In each of a robot arm's two largest joints, this part surrounds the flexible cup of a strain-wave gear and passes the joint's reaction torque, 120 N m at peak, into the outer shell. Take its rear face as z = 0. Behind it lies the gear's toothed ring, with a pilot 54.96 mm across and 0.8 mm long. In front, at z = 10 mm, lies the output bearing's fixed ring, with the same pilot 1 mm long. The cup is 50.8 mm across, flexes as it runs and is greased; the grease must stay in.

Eight M3 bolts on a 63 mm circle, from 0°, clamp the stack; friction holds about 96 N m. At 15° on that circle the toothed ring has a hole for a 4 mm diamond pin. The shell's bore is 70 mm. Its eleven M2.5 screws, set in threadlocker, enter radially at z = 7 mm, at ±30°, ±60°, ±105°, ±120°, ±150° and -75°, with a 4 mm dowel at 75°. Yearly need: 2,000.

Everything loads a short ring, so I turn it from 7075-T6 tube, then drill, ream and tap it. One straight 55 mm bore centres both neighbours' pilots, so gear and output bearing share an axis without a second setting. It also leaves 2.1 mm around the flexing cup.

The outside is 69.96 mm, which slides into the shell. That makes a wall of 7.5 mm, thick enough for the 3.2 mm bolt holes and for radial threads right through. These open into the grease, and the screws' threadlocker seals them. At peak each shell screw carries 120 / (11 × 0.035) = 310 N.

The bolts' friction falls 24 N m short of the peak. I ream a 3.98 mm hole at 15°, between two bolts, and press in the diamond pin, which takes 24 / 0.0315 = 760 N. Over 6 mm of a 4 mm pin that is 32 MPa on the aluminium. The shell's dowel has its own reamed hole at 75°. The drill's point breaks 0.3 mm into the bore there, and the pressed dowel closes it. No radial hole meets a bolt hole, since they stand at least 15° apart.

The model, in FreeCAD:

```python
"""Gear housing 70. The rear face, z = 0 in the brief, lies at z = -14 here; +z still points to the output bearing."""

import math
import FreeCAD as App
import Part
from FreeCAD import Vector

FIT = 0.02  # comes off the radius of every pilot
RING_WIDTH = 5
LAP_DEPTH = 2  # the step round the outer shell's end
SHELL_SCREW = 2.5
KEY_ANGLE = 75
SPLINE_PIN_ANGLE = 15

# A joint module's sizes and the stations along its axis: z = 0 is the end of the shell that holds it, +z its output.
d, shell, lap, screws = 70, 41, 4.5, 8
roller, gear, pilot = 8, 10, 55
bolt, bolt_circle = 3, 63
row_pin, spline_pin = (4, 10), (4, 12)

r = d / 2
fixed_row = -lap - RING_WIDTH / 2
row = [side * a for side in (1, -1) for a in (30, 60, 75, 105, 120, 150) if side * a != KEY_ANGLE]  # the dowel takes the place at KEY_ANGLE
z_gear = -roller / 2
z_spline = z_gear - gear

UP, DOWN = Vector(0, 0, 1), Vector(0, 0, -1)


def polar(r, angle, z=0):
    return Vector(r * math.cos(math.radians(angle)), r * math.sin(math.radians(angle)), z)


def circle_of(d, count, z):
    """Places on a bolt circle."""
    return [polar(d / 2, k * 360 / count, z) for k in range(count)]


def turned(outline):
    points = [Vector(x, 0, z) for x, z in outline]
    face = Part.Face(Part.makePolygon(points + points[:1]))
    return face.revolve(Vector(0, 0, 0), UP, 360)


def reamed(at, along, d, depth):
    """A reamed blind hole with the drill's conical floor."""
    floor = at + along * depth
    return Part.makeCylinder(d / 2, depth, at, along).fuse(Part.makeCone(d / 2, 0, 0.3 * d, floor, along))


def row_pin_foot():
    """The radius of the shell dowel's inner end; its outer end stays 0.1 below the step round the shell's end."""
    return shell - LAP_DEPTH - 0.1 - row_pin[1]


def row_holes():
    depth = r - pilot / 2 + 1
    holes = [Part.makeCylinder(SHELL_SCREW / 2, depth, polar(r, a, fixed_row), polar(-1, a)) for a in row]
    holes.append(reamed(polar(r, KEY_ANGLE, fixed_row), polar(-1, KEY_ANGLE), row_pin[0] - 0.02, r - row_pin_foot() + 0.5))
    return holes


def gear_housing_outline():
    inner, outer, c = pilot / 2, r - FIT, 0.3
    return [(inner + c, z_spline), (outer - c, z_spline), (outer, z_spline + c), (outer, z_gear - c),
            (outer - c, z_gear), (inner + c, z_gear), (inner, z_gear - c), (inner, z_spline + c)]


def bolt_holes():
    return [Part.makeCylinder((bolt + 0.2) / 2, gear + 1, at, DOWN) for at in circle_of(bolt_circle, screws, z_gear + 0.5)]


def spline_pin_hole():
    """The pilot centres the circular spline, and its bolts hold 96 N m by friction. A diamond pin between the bolts
    takes the rest of the peak torque: its lands bear along the bolt circle, and it is free toward the pilot."""
    return reamed(polar(bolt_circle / 2, SPLINE_PIN_ANGLE, z_spline), UP, spline_pin[0] - 0.02, spline_pin[1] / 2 + 0.5)


def gear_housing_holes():
    return bolt_holes() + [spline_pin_hole()] + row_holes()


result = turned(gear_housing_outline()).cut(gear_housing_holes())
Part.show(result)
```
